Two axes of a dispensing robot each need a part that ties the ball nut to the moving saddle. Measure from the screw axis and the face where the nut's flange seats. The nut's ground body is 28 mm in diameter; its flange has six 5.5 mm holes on a 38 mm circle, at 0 and ±45° to the horizontal on both sides. The saddle's underside is 34 mm above the axis, less a ground shim of nominally 1.5 mm, and has four M6 clearance holes 10 and 30 mm behind the flange face, 20 mm to either side. Limit sensors pass below, with their faces 25 mm under the axis and centred 24 mm to one side; they must sense this part. Guide parts run 32 mm to either side. Thrust is 1400 N rated and 4200 N peak. We need 240 a year.

The nut must sit true to the screw while its thrust goes up into the saddle. A block of 6061-T6, 40 x 60 x 56.5 mm, is milled in three set-ups and its 28 mm seat is bored to H7, so the nut centres on its body and not on its screws.

The width leaves 2 mm to the guides on each side. The underside lies 24 mm below the axis, 1 mm over the sensors; aluminium shortens an inductive sensor's range, so that gap stays small.

Four M6 threads in the top take the saddle. At about 9 kN each and a friction of 0.15 they hold 5400 N against 4200. They are 11.5 mm deep, and their tap drill holes, without the drill's point, end about 2 mm above the upper flange threads. Those six M5 threads are 12 mm deep. The shim takes up height errors, so the top face needs no tight height tolerance.

The model, in build123d:

```python
"""Nut housing 16. Its origin is on the face where the nut's flange seats, 32 under the screw axis; +x runs along the nut's body and +z up to the saddle."""

import math
from types import SimpleNamespace as Sizes
from build123d import *

THIN = 1.5
PITCH = {3: 0.5, 4: 0.7, 5: 0.8, 6: 1, 8: 1.25, 10: 1.5, 16: 2}  # ISO coarse threads
SUB = Mode.SUBTRACT
MIDDLE = [(0, 0)]


def both(*values):
    return [side * v for v in values for side in (-1, 1)]


def grid(xs, ys):
    return [(x, y) for x in xs for y in ys]


SCREW_H = 32
SADDLE_H = 66
DRIVE_W = 60
HOUSING_L = 40
HOUSING_Z = (8, SADDLE_H - THIN)
HOUSING_SCREWS = grid((10, 30), both(20))
SCREW16 = Sizes(d=16, nut=28, flange=48, flats=40, circle=38, angles=(-45, 0, 45), journal=12, journal_l=36, lock_l=14, end=10, end_l=15, pair=28, pair_l=16, tail=10, tail_l=11, tail_ring=26, tail_b=8, groove=9.6,
                clip=Sizes(lug=3.3, back=1.8, hole=1.5, wide=3, gap=2.4, grams=0.427))


def span(size):
    """A size about the middle, or a pair from - to."""
    return sorted(size) if isinstance(size, tuple) else (-size / 2, size / 2)


def block(x, y, z, mode=Mode.ADD):
    sides = [span(size) for size in (x, y, z)]
    with Locations(tuple(low for low, _ in sides)):
        Box(*(high - low for low, high in sides), align=Align.MIN, mode=mode)


def boss(d, z, at=MIDDLE, plane=Plane.XY, mode=Mode.ADD):
    low, high = span(z)
    with Locations(*[plane.location * Pos(x, y, (low + high) / 2) for x, y in at]):
        Cylinder(d / 2, high - low, mode=mode)


def holes(d, z, at=MIDDLE, plane=Plane.XY):
    boss(d, z, at, plane, SUB)


def tapped(thread, depth, at, face):
    """Blind threads down from a face; the tap drill goes three pitches further."""
    holes(thread, (-depth, 0), at, face)
    holes(round(thread - PITCH[thread], 1), (-depth - 3 * PITCH[thread], 0), at, face)


def flange_screws(screw):
    return [(r * math.cos(math.radians(angle)), r * math.sin(math.radians(angle))) for r, angle in grid(both(screw.circle / 2), screw.angles)]


def across_screw(x, way=1):
    """The plane square to an axis' screw at x."""
    return Plane((x, 0, SCREW_H), (0, way, 0), (way, 0, 0))


screw = SCREW16

with BuildPart() as housing:
    block((0, HOUSING_L), DRIVE_W, HOUSING_Z)
    holes(screw.nut, (0, HOUSING_L), plane=across_screw(0))
    tapped(5, 12, flange_screws(screw), across_screw(0, -1))
    tapped(6, 11.5, HOUSING_SCREWS, Plane.XY.offset(HOUSING_Z[1]))

result = housing.part
```
